A drone sprays through a long pipe, and this fitting joins the pipe's rear end to a detergent injector. Datum: the face that presses on the seal; forward is positive.

- The injector, of 304 stainless, has a G1/4 internal thread, 12 mm deep, with a flat face.
- Between the faces lies a bonded seal, 13.74 mm inside, 20.57 mm outside and 2 mm thick. It must be centred within 0.3 mm.
- The pipe is 304 stainless, 14 mm outside with a 1.5 mm wall. Its end is at +10 mm.
- Water at up to 200 bar, 15 l/min.
- A 15 N sideways knock on the nozzle, 1.19 m ahead, gives 18 N m here.
- It is unscrewed with a spanner whenever the drone is packed.
- Yearly need: 200.

The pipe is 304, so the fitting is too, and the two are TIG welded. The injector's thread is also 304, and such a pair, if bare, can gall and seize when it is undone at every packing. So the thread is wiped clean and thinly coated with water-resistant anti-seize paste each time it is screwed in, and a tube of the paste is packed with the drone. Turning it from 22 mm hexagon bar gives the spanner flats for nothing, and a face that covers the whole 20.57 mm seal.

The seal would hang loose on a plain thread relief. A land 13.16 mm across and 1 mm long at the shoulder centres it within 0.29 mm, and a 45° lead-in lifts the seal onto it during tightening.

The relief, 11.16 mm across over a 5 mm bore, is the weakest section. Its modulus is 131 mm³, so 18 N m gives 137 MPa before tightening load, against a yield of about 215 MPa. A larger bore would eat into that.

At the front a socket 14.1 mm across and 10 mm deep takes the pipe. Its collar is 18 mm outside, about 2 mm thick, close to the pipe's own wall for an even weld.

The part in CadQuery (millimetres):

```python
"""Lance nipple."""

import math

import cadquery as cq

G14 = 13.16
LEAD_IN = 0.5
SEAL_T = 2
PIPE_D = 14
NIPPLE_AF = 22
FITTING_SOCKET = 10
NIPPLE_THREAD, NIPPLE_L, HOLDER_L = 12, 20, 30  # anti-seize paste goes on the thread at each assembly, as the injector is 304 too
SEAL_LAND, NIPPLE_RELIEF = 1, 4  # a land at the shoulder centres the bonded seal, which rides up to it out of the thread's relief
NIPPLE_OUTSIDE = [(G14 / 2 - 1, -NIPPLE_THREAD), (G14 / 2, 1 - NIPPLE_THREAD), (G14 / 2, -NIPPLE_RELIEF), (G14 / 2 - 1, -NIPPLE_RELIEF), (G14 / 2 - 1, -SEAL_T),
                  (G14 / 2, -SEAL_LAND), (G14 / 2, 0), (NIPPLE_AF / 2 + 2, 0),
                  (NIPPLE_AF / 2 + 2, 7), (PIPE_D / 2 + 2, 7), (PIPE_D / 2 + 2, NIPPLE_L - LEAD_IN), (PIPE_D / 2 + 2 - LEAD_IN, NIPPLE_L)]
FITTING_BORE, PIPE_SEAT_D = 5, PIPE_D + 0.1

NIPPLE_INSIDE = [(FITTING_BORE / 2, -NIPPLE_THREAD), (FITTING_BORE / 2, NIPPLE_L - FITTING_SOCKET), (PIPE_SEAT_D / 2, NIPPLE_L - FITTING_SOCKET), (PIPE_SEAT_D / 2, NIPPLE_L)]
across = NIPPLE_AF
outside = NIPPLE_OUTSIDE
inside = NIPPLE_INSIDE

hexagon = cq.Workplane("XY").polygon(6, across / math.cos(math.pi / 6)).extrude(HOLDER_L, both=True)

fitting = (
    cq.Workplane("XZ")
    .polyline(outside + inside[::-1])
    .close()
    .revolve(360, (0, 0, 0), (0, 1, 0))
    .intersect(hexagon)
)

result = fitting
```
